Three diamond-shaped openings pierce each side panel of the robot's body near the tail. Something has to close them from behind, so that spray stays out.

Positions are behind the robot's middle and above the ground, in mm. The openings are centred at 510, 615 and 720, all 555 high, each 52 long and 65 high over its rounded corners. The panel is 2 mm sheet steel, part of a welded body that is powder coated in one go. Its back is flat there.

Inside, the hull's wall reaches up to 488, only 2 mm behind the panel, and the body can shift by that much when it is fitted. Stay below 598 and ahead of 785.

It has to stop splashes and the odd hose jet; it carries no other load. Both sides need one: 240 a year.

One flat rectangle behind all three openings is enough, laser-cut from 2 mm DC01. That is the body's kind of sheet, so it can be spot-welded to the panel and coated with it. Three separate patches would mean more handling and more edges to coat.

It is 278 mm long, from 476 to 754, which leaves nearly 8 mm beyond the outer openings' tips. Its height is 95 mm. The lower edge is at 496, 8 mm above the hull's wall, so the two cannot touch while the body is shifted into place. That leaves 26 mm of flat metal under the diamonds, where the spot welds go. The upper edge is at 591, only 3 mm above the openings, so the overlap there is small.

There are no bends or holes. The same blank serves both sides of the robot.

CAD program (build123d, mm):

```python
"""Rear baffle."""

from build123d import *

HULL_TOP = 488
SKIN_T = 2
DIAMONDS = ((-725, 535, 5), (510, 555, 3))
DIAMOND_STEP = 105
DIAMOND_H = 72


def block(low, high, mode=Mode.ADD):
    """A box between two corners, in the active part."""
    with Locations(tuple((a + b) / 2 for a, b in zip(low, high))):
        Box(*(abs(b - a) for a, b in zip(low, high)), mode=mode)


def vent_baffle(first, z, count):
    """Spot-welded behind the diamonds; it keeps spray out."""
    with BuildPart() as baffle:
        block((0, first - 34, HULL_TOP + 8), (SKIN_T, first + (count - 1) * DIAMOND_STEP + 34, z + DIAMOND_H / 2))
    return baffle.part


result = vent_baffle(*DIAMONDS[1])
```
